On the front axle of a model truck, a steering servo has to lie on its side with its output pointing forward. Taking the axle's centre as datum, the axle case offers a flat top 23 mm up and 28 mm wide, with M3 threads 4 mm ahead and 8 mm to either side, and a lug rising 2.7 mm behind the centre; the servo's body, 40.4 mm across and 20 mm high, is centred 36 mm up, the back of its ears lies 22.7 mm ahead, and its four ear holes are 49.5 x 10 mm apart. Stalled, it pulls sideways with 230 N at a point 46 mm ahead; 200 a year, outdoors.

The servo's underside lies 26 mm up, only 3 mm above the case, so the base is a 3 mm plate and its two screws have sunk heads: the servo lies right over them.

Two posts rise from the plate behind the servo's ears. They stand 41 mm apart, 0.3 mm clear of the body on each side, and are 8 mm deep, tapped M3 right through. They are 18.5 mm high, which covers both rows of holes without standing above the servo. The plate tapers from the posts to the case and ends 2.5 mm behind the axle's centre, just short of the lug.

The stalled servo twists the mount on its screws: 230 N x 42 mm / 16 mm gives about 600 N on each, or 120 MPa on an M3 thread's 5 mm² stress area. That is fine for steel screws.

Bent sheet would flex at the folds, so I mill plate and posts from one block of 6061 and anodise it.

The model, in CadQuery:

```python
"""Servo mount."""

import cadquery as cq

SIDES = (-1, 1)
CLEAR = {2: 2.2, 2.5: 2.7, 3: 3.2, 4: 4.2}  # close clearance holes
SINK_D = 6.8  # countersink for ISO 10642 M3
CASE_Z = 23
SERVO_L = 40.4
SERVO_W = 20
SERVO_HOLES = (49.5, 10)
SERVO_X = -22.7
SERVO_BASE = 3
SERVO_Z = CASE_Z + SERVO_BASE + SERVO_W / 2
SERVO_MOUNT_SCREWS = [(-4, y) for y in (-8, 8)]
SERVO_POST = 8

inside, outside = SERVO_L / 2 + 0.3, SERVO_HOLES[0] / 2 + 3.5
half = [(SERVO_X, outside), (SERVO_X + SERVO_POST + 1, outside), (2.5, 12)]

base = (
    cq.Workplane("XY", origin=(0, 0, CASE_Z))
    .polyline(half + [(x, -y) for x, y in half[::-1]])
    .close()
    .extrude(SERVO_BASE)
    .edges("|Z").edges("not >X").fillet(1)
    .edges("|Z").edges(">X").fillet(3)
)

posts = (
    cq.Workplane("XY", origin=(0, 0, CASE_Z + SERVO_BASE))
    .pushPoints([(SERVO_X + SERVO_POST / 2, s * (inside + outside) / 2) for s in SIDES])
    .rect(SERVO_POST, outside - inside)
    .extrude(SERVO_W - 1.5)
    .edges("|Z").fillet(1)
)

mount = (
    base.union(posts)
    .copyWorkplane(cq.Workplane("XY", origin=(0, 0, CASE_Z + SERVO_BASE)))
    .pushPoints(SERVO_MOUNT_SCREWS)
    .cskHole(CLEAR[3], SINK_D, 90)
    .copyWorkplane(cq.Workplane("YZ", origin=(SERVO_X + SERVO_POST, 0, SERVO_Z)))
    .rarray(*SERVO_HOLES, 2, 2)
    .hole(3, SERVO_POST)
)

result = mount
```
